We need the upper body of a 200 mm long inner wing panel for a model aircraft, left side. It joins the fuselage to the outer wing.

Both end faces must match the same wing section: 308 mm chord, 36 mm thick. From the leading edge at the inner face, two 10 mm carbon tubes run through the whole panel at 58 and 192 mm aft, 5 mm above the chord line. They are put in from below and carry 12 N m of bending at the inner face; the panel must hold them in place and take the air load to them.

A servo lead follows a way 14 mm wide at 171 mm aft. It needs room for a loop of slack about 50 mm out and 130 mm aft. A separate cover closes the underside from about 10 to 272 mm aft, and its 6 mm webs reach up to the tubes. Tubes and cover are glued in. The available bead foam weighs 150 g/l, and the aircraft is short of mass. Yearly need: 2000.

Made solid in this foam, the panel would weigh 7,700 mm² x 200 mm x 150 g/l = 230 g. It is therefore steamed as an open shell, with the mould's core reaching in from below.

The upper skin is 4 mm thick. Three 4 mm ribs, one at each end and one in the middle, hold the section's shape and give both joints a face to glue or bear on. A 6 mm web runs above each tube and passes the skin's load down to it.

The tube grooves are open downward, so that the tubes drop in and the cover then shuts them in. The cable way opens the same way. The loop of slack lies in the hollow between the tubes.

Along the front and rear of the opening the cover gets a recess 4 mm deep with a 3 mm ledge. The nose and the trailing edge stay solid, because they are too thin to core.

CAD program (CadQuery, mm):

```python
"""Left extension.

x runs out from the aircraft's middle, so that the panel's inner face is at x = 208; y runs aft from the leading edge there, and z up from the chord line.
"""

import math
import cadquery as cq

ROOT_X, CRANK_X, TIP_X = 208, 408, 975
ROOT_CHORD, TIP_Y, TIP_Z = 308, 383, 20.5
THICKNESS, CAMBER, REFLEX_AT = 0.113, 1.48, 0.88  # reflexed aerofoil
EDGE = 2.6  # blunt trailing edges, so that the beads fill them
INNER_PLAN = [(30, -52, 282), (110, -32, 293), (150, -19, 299), (180, -10, 304), (ROOT_X, 0, ROOT_CHORD), (235, 5, 310), (260, 5, 311),
              (300, 0, 310), (340, -6, 308), (370, -7, 306), (CRANK_X, 0, ROOT_CHORD)]  # x, leading edge, trailing edge
OUTER_PLAN = [(CRANK_X, 0, 0), (440, 10, 0.3), (480, 25, 0.7), (540, 49, 1.4), (600, 74, 2.1), (720, 128, 3.9), (850, 190, 6.8), (900, 221, 8.1),
              (930, 249, 9), (950, 275, 9.6), (965, 307, 10.2), (972, 338, 10.5), (TIP_X, 370, 10.6)]  # x, leading edge, washout
GAP = 0.1  # glue line round a seated piece
TUBE_D = 10
TUBE_Z = 5
FRONT_TUBE_Y = 58
REAR_TUBE_Y = 192
LEAD_Y, LEAD_W, LEAD_H = 171, 14, 8  # cable way along the span
SKIN = 4
RIB = 4
SPAR_WEB = 6
EXTENSION_RIBS = (310, 406)
COVER_Y, COVER_LEDGE = (9, 272), 3
EXTENSION_COVER = [(ROOT_X - 5, COVER_Y[0]), (250, 13), (340, 3), (CRANK_X + 5, COVER_Y[0]), (CRANK_X + 5, COVER_Y[1]), (ROOT_X - 5, COVER_Y[1])]
TUBE_YS = (FRONT_TUBE_Y, REAR_TUBE_Y)


def between(rows, at):
    """A row between the given ones, on curves that don't overshoot them."""
    xs = [r[0] for r in rows]
    k = min(max(sum(x <= at for x in xs) - 1, 0), len(rows) - 2)

    def rate(i, j):
        return (rows[i + 1][j] - rows[i][j]) / (xs[i + 1] - xs[i])

    def slope(i, j):
        if i in (0, len(rows) - 1):
            return rate(min(i, len(rows) - 2), j)
        p, q, a, b = rate(i - 1, j), rate(i, j), xs[i] - xs[i - 1], xs[i + 1] - xs[i]
        return 3 * (a + b) / ((2 * b + a) / p + (b + 2 * a) / q) if p * q > 0 else 0

    h = xs[k + 1] - xs[k]
    t = (at - xs[k]) / h
    return [(1 + 2 * t) * (1 - t) ** 2 * rows[k][j] + t * (1 - t) ** 2 * h * slope(k, j) + t * t * (3 - 2 * t) * rows[k + 1][j]
            + t * t * (t - 1) * h * slope(k + 1, j) for j in range(1, len(rows[0]))]


def steps(a, b, count):
    return [a + (b - a) * k / count for k in range(count + 1)]


def half_thickness(u):
    return 1.4845 * math.sqrt(u) - 0.63 * u - 1.758 * u ** 2 + 1.4215 * u ** 3 - 0.518 * u ** 4


def foil(point):
    """An aerofoil through point(p): p runs from -1 at the lower trailing edge round the nose to 1 at the upper."""
    points = [point(p) for p in steps(-1, 1, 24)]
    return cq.Wire.assembleEdges([cq.Edge.makeSpline(points, parameters=steps(-1, 1, 24)), cq.Edge.makeLine(points[-1], points[0])])


def chord(x):
    """Leading edge, trailing edge, the trailing edge's height and the chord's slope."""
    if x <= CRANK_X:
        return (*between(INNER_PLAN, x), 0, 0)
    out, (lead, washout) = (x - CRANK_X) / (TIP_X - CRANK_X), between(OUTER_PLAN, x)
    return lead, ROOT_CHORD + (TIP_Y - ROOT_CHORD) * out, TIP_Z * out, math.tan(math.radians(washout))


def chord_z(x, y):
    lead, trail, z, slope = chord(x)
    return z - slope * (trail - y)


def wing_point(x, p):
    lead, trail = chord(x)[:2]
    u, thick = p * p, math.hypot(THICKNESS * (trail - lead), 3)
    y = lead + u * (trail - lead)
    return cq.Vector(x, y, chord_z(x, y) + thick * CAMBER * u * (1 - u) * (REFLEX_AT - u) + math.copysign(thick * half_thickness(u) + EDGE / 2 * u, p))


def extension_skin():
    return cq.Solid.makeLoft([foil(lambda p: wing_point(x, p)) for x in steps(ROOT_X, CRANK_X, 10)])


def under_skin(x0, x1, way, rise):
    """All that lies under the wing's upper (1) or lower (-1) surface, raised by so much."""
    def section(x):
        top = [wing_point(x, way * p) + cq.Vector(0, 0, rise) for p in steps(0.07, 0.98, 10)]
        a, b = (cq.Vector(x, p.y, -40) for p in (top[0], top[-1]))
        return cq.Wire.assembleEdges([
            cq.Edge.makeSpline(top, parameters=list(range(11))),
            cq.Edge.makeLine(top[-1], b),
            cq.Edge.makeLine(b, a),
            cq.Edge.makeLine(a, top[0]),
        ])

    return cq.Solid.makeLoft([section(x) for x in steps(x0, x1, 24)])


def wing_ways():
    """Tube grooves and cable way"""
    start, length = (ROOT_X - 5, 0, 0), CRANK_X - ROOT_X + 10
    width, top = TUBE_D + GAP, TUBE_Z + (TUBE_D + GAP) / 2
    grooves = (
        cq.Workplane("YZ", origin=start)
        .pushPoints([(y, (top - 20) / 2) for y in TUBE_YS])
        .rect(width, top + 20)
        .extrude(length)
        .edges("|X")
        .fillet(TUBE_D / 2 - GAP)
    )
    lead_top = TUBE_Z + LEAD_H / 2
    lead = cq.Workplane("YZ", origin=start).center(LEAD_Y, (lead_top - 20) / 2).rect(LEAD_W, lead_top + 20).extrude(length)
    return grooves.union(lead)


def under_cover(points, way, rise, play=0):
    """Within a cover's outline, all under the upper (1) or lower (-1) skin, raised by so much."""
    outline = cq.Workplane("XY", origin=(0, 0, -30)).polyline(points).close()
    if play:
        outline = outline.offset2D(-play, "intersection")
    return outline.extrude(70).intersect(under_skin(points[0][0] - 2, max(x for x, _ in points) + 2, way, rise))


def wing_cells(points, ribs):
    """Cored from below, inside a cover's ledge, between the ribs and the tubes' webs."""
    plane = cq.Workplane("XY", origin=(0, 0, -35))
    rib_walls = plane.pushPoints([(x, 0) for x in ribs]).rect(RIB, 2 * TIP_Y).extrude(80)
    # The webs that bed both wing tubes
    spar_webs = (
        cq.Workplane("XY", origin=(0, 0, -35))
        .pushPoints([((ROOT_X + CRANK_X) / 2, y) for y in TUBE_YS])
        .rect(CRANK_X - ROOT_X + 18, SPAR_WEB)
        .extrude(80)
    )
    return under_cover(points, 1, -SKIN, COVER_LEDGE).cut(rib_walls).cut(spar_webs)


seat, cells = under_cover(EXTENSION_COVER, -1, SKIN), wing_cells(EXTENSION_COVER, (ROOT_X + RIB / 2, *EXTENSION_RIBS))
part = cq.Workplane(obj=extension_skin())
for room in (seat, cells, wing_ways()):
    part = part.cut(room)

result = part
```
